A drone's autopilot rides in a 42 mm square case on a 36 mm square foam pad, and needs a flat floor above the hub. With the hub's centre as datum and y forward, the floor stands on four posts at (±31, ±19), 5.5 mm across flats and tapped M3 to a depth of 5 mm for M3 x 6 screws; case and pad are centred at (0, 7), and six signal leads of 1.6 mm, spaced 3.2 mm apart, drop through the floor at y = -21. The load is only the light case and vibration from six rotors, and 3 are made a year.

The floor carries very little, so I want a light, flat and insulating sheet: phenolic laminate, drilled and routed. At 2 mm thick it leaves 4 mm of each M3 x 6 screw in the 5 mm thread.

The size follows from posts and case. A width of 72 mm leaves 3.3 mm outside the screw holes. A length of 62 mm puts the front edge 3 mm ahead of the case.

The six leads take 17.6 mm side by side. They go through a slot of 26 x 9 mm centred at y = -21, whose front edge lies 2.5 mm behind the case. The leads therefore drop straight from their plugs to the hub instead of running round the deck's edge toward the propellers. The slot's round ends and the 5 mm corners suit a 4 mm cutter.

CAD program (CadQuery, mm):

```python
"""Autopilot deck."""

import cadquery as cq

M3_CLEAR = 3.4
PLATE_T = 2
POST_X = 31
POST_Y = 19
DECK = (72, 62)
CASE = 42
CASE_Y = 7


def corners(x, y):
    return [(-x, -y), (x, -y), (x, y), (-x, y)]


DECK_POSTS = corners(POST_X, POST_Y)

deck = (
    cq.Workplane("XY")
    .rect(*DECK)
    .extrude(PLATE_T)
    .edges("|Z")
    .fillet(5)
)

# way for the six signal leads
leads = (
    cq.Workplane("XY")
    .center(0, CASE_Y - CASE / 2 - 7)
    .slot2D(26, 9)
    .extrude(PLATE_T)
)
posts = (
    cq.Workplane("XY")
    .pushPoints(DECK_POSTS)
    .circle(M3_CLEAR / 2)
    .extrude(PLATE_T)
)

result = deck.cut(leads).cut(posts)
```
